Design the carrier for a pouch cell inside a 39 mm square core, 10,000 a year.

Datum: the cube's middle.
- **Cell:** 25 x 32 x 7 mm, 10.5 g, shifted 4.4 mm toward -x. It lies from 2.1 to 9.1 mm below the middle on 0.5 mm tape, with a soft cushion above.
- **Main board:** underside 0.5 mm below the middle, with corner ears. Two headers under it reach 3.9 mm below the middle: one at the +y wall, 11.5 mm toward +x, and one at the +x wall, 11.5 mm toward -y. A third runs down to the bottom face, from 9.6 to 13.4 mm toward +x and from 0.5 to 3.9 mm toward -y.
- **Frame:** four corner pads, 18.3 mm below the middle, round a 34 mm square. At each corner of the square a 1.15 mm screw hole opens in the pad; its screw ends 0.2 mm short of the pad's face. Inner walls about 19.7 mm out at cell level.
- **Motors below:** steel cans reach up to 11 mm below the middle. A motor sleeve on the -x side starts 18.4 mm out and reaches 9.9 mm below.

The cube may fall 0.75 m on any side. If the cell stops within 1 mm, it pushes with about 80 N. Nothing hard may press into the pouch. Assembly is from above, without screws.

The pouch is the one part here that must not be dented, so it lies in a tray of ABS with 1.1 mm floor and walls and 0.2 mm of room round the cell. The floor's underside is 10.7 mm below the middle, which shields the cell from the motor cans 0.3 mm further down. Inside corners are rounded to 0.6 mm.

The walls end 4.5 mm below the middle, to pass under the headers. That is 2.4 mm short of the cell's top, and a sideways fall would press a sharp inner edge into the pouch. So this edge is rounded to 0.5 mm, half the wall's thickness there. At 2.4 mm the two near posts would reach into the cell's room, and cutting them back would leave sharp edges above the walls. So all four posts have thinner heads, 1.5 mm at the walls' top and 1.4 mm at the main board. These stand clear of the room and stay round.

Four posts of 2.4 mm stand on the frame's pads, and their heads reach up to the main board, which holds the cradle down. No screws are needed. Each foot is 1.55 mm wide at its end and covers the pad's screw hole, so it bears on 0.85 mm². In a fall onto the bottom the two posts nearer the cell take 25 N each: 25 / 0.85 = 29 MPa, under ABS's yield of about 40 MPa. In a fall onto the top the cell leans on its cushion. Even if a near head took the same 25 N, its end of 1.5 mm² would bear 25 / 1.5 = 17 MPa.

Because the cell is shifted, two posts stand clear of the tray. The end walls run on to them and gussets brace them.

In a sideways fall, the push should not bend the posts. A lug on each, level with the cell, bears in the frame's corner. Two lugs share 80 N, and each has a flat of 0.8 x 4.2 mm toward the wall. In a fall toward +x or -x each takes half: 40 / 3.3 = 12 MPa. Toward +y or -y the shifted cell puts 80 x 21.4 / 34 = 50 N on the nearer lug: 50 / 3.3 = 15 MPa.

These are means over the whole flat. The lug's draft of 0.6 degrees and the wall's of 1 degree lean apart, so the lower edge bears first. At a yield of about 40 MPa, 50 N needs 1.25 mm², the lowest 1.6 mm of the flat, and dents it by 0.04 mm. The lug can bear that.

CAD program (CadQuery, mm):

```python
"""Cell cradle. A tray that carries the cell and shields it from the motors below.

The solid's heights start at the floor's underside, 10.7 mm below the cube's middle.
x and y, the levels named _Z and the ends given for the posts start at the middle.
"""

import math
import cadquery as cq

CORE = 47
RIB_DRAFT = 0.75
PIN_DRAFT = 0.6
ROOT_R = 0.6  # half a wall, in the tray's inside corners
PLAY = 0.2  # room round the cell
SLIP = 0.1  # makes the upright corners' radius a little larger than the round of the floor
FLOOR_T = 2.8
SCREW_SQUARE = 34
BACKING_T = 1.2
PLATE_T = 1.2
MAIN_T = 1
CELL_W = 25
CELL_L = 32
CELL_T = 7
CELL_OFF = -4.4
CELL_GAP = 1.6
TAPE_T = 0.5
CRADLE_WALL, CRADLE_H, CRADLE_POST_D = 1.1, 6.2, 2.4  # its four posts stand between the frame's corner pads and the main board
CRADLE_RIM_R, CRADLE_HEAD_D = 0.5, 1.6  # no sharp edge faces the pouch: the walls' rim is rounded, and the posts' heads clear the cell's room
LUG_L, LUG_W, CRADLE_GUSSET = 3.1, 2, 7  # a lug on each post, level with the cell, bears in the frame's corner when the cube falls
CRADLE_ROUND, CRADLE_PARTING = CRADLE_WALL + ROOT_R, 2  # the radius round the floor's outside; the draft runs both ways from just above it
FACE_Z = CORE / 2
MOUNT_Z = FACE_Z - PLATE_T
CELL_Z = -MAIN_T / 2 - CELL_GAP
TAPE_Z = CELL_Z - CELL_T - TAPE_T
CRADLE_Z = TAPE_Z - CRADLE_WALL
ROOM = MOUNT_Z - FLOOR_T  # half the room inside the frame


def level(z):
    return cq.Workplane("XY", origin=(0, 0, z))


def rounded(width, length, radius):
    return cq.Sketch().rect(width, length).vertices().fillet(radius)


def cradle_room():
    """The room in the cradle's tray, from its floor up to the main board."""
    return (
        level(CRADLE_WALL)
        .pushPoints([(CELL_OFF, 0)])
        .placeSketch(rounded(CELL_W + 2 * PLAY, CELL_L + 2 * PLAY, ROOT_R))
        .extrude(-CRADLE_Z, taper=-PIN_DRAFT)
        .faces("<Z")
        .edges()
        .fillet(ROOT_R)
    )


wide, long = CELL_W + 2 * PLAY, CELL_L + 2 * PLAY
outline = rounded(wide + 2 * CRADLE_WALL, long + 2 * CRADLE_WALL, CRADLE_ROUND + SLIP)
lower, upper = (
    level(CRADLE_PARTING)
    .pushPoints([(CELL_OFF, 0)])
    .placeSketch(outline)
    .extrude(end - CRADLE_PARTING, taper=PIN_DRAFT)
    for end in (0, CRADLE_H)
)
cradle = lower.union(upper).faces("<Z").edges().fillet(CRADLE_ROUND)

# the end walls run on to the far posts
end_y = (long + CRADLE_WALL) / 2
cradle = cradle.union(
    level(CRADLE_PARTING)
    .pushPoints([(0, -end_y), (0, end_y)])
    .rect(SCREW_SQUARE, CRADLE_WALL)
    .extrude(CRADLE_H - CRADLE_PARTING, taper=PIN_DRAFT)
)

# gussets brace them
side, post, half = CELL_OFF + wide / 2, SCREW_SQUARE / 2, CRADLE_WALL / 2
gusset = (
    level(CRADLE_PARTING)
    .polyline([(side, post - CRADLE_GUSSET), (post + half, post - half), (post, post), (side, post)])
    .close()
    .extrude(CRADLE_WALL, taper=PIN_DRAFT)
)
cradle = cradle.union(gusset).union(gusset.mirror("XZ"))

# lugs, with a flat toward each wall and a blunt tip
lugs = (
    cq.Sketch()
    .parray(SCREW_SQUARE / math.sqrt(2) + LUG_L / 2, 45, 360, 4)
    .rect(LUG_L, LUG_W)
    .reset()
    .rect(2 * ROOM, 2 * ROOM, mode="i")
)
cradle = cradle.union(
    level(CRADLE_PARTING).placeSketch(lugs).extrude(CRADLE_H - CRADLE_PARTING, taper=PIN_DRAFT)
)

for end in (CRADLE_Z + CRADLE_H, BACKING_T - ROOM):  # posts, up to the walls' top and down to the pads
    cradle = cradle.union(
        level(CRADLE_PARTING)
        .rarray(SCREW_SQUARE, SCREW_SQUARE, 2, 2)
        .circle(CRADLE_POST_D / 2)
        .extrude(end - CRADLE_Z - CRADLE_PARTING, taper=RIB_DRAFT)
    )
cradle = cradle.faces("<Z").edges().chamfer(0.3)

cradle = cradle.cut(cradle_room())
rim = cradle.faces(">Z").val().innerWires()
cradle = cradle.newObject(rim).edges().fillet(CRADLE_RIM_R)

# the posts' heads, rooted inside the posts
cradle = cradle.union(
    level(CRADLE_PARTING)
    .rarray(SCREW_SQUARE, SCREW_SQUARE, 2, 2)
    .circle(CRADLE_HEAD_D / 2)
    .extrude(-MAIN_T / 2 - CRADLE_Z - CRADLE_PARTING, taper=RIB_DRAFT)
)

result = cradle
```
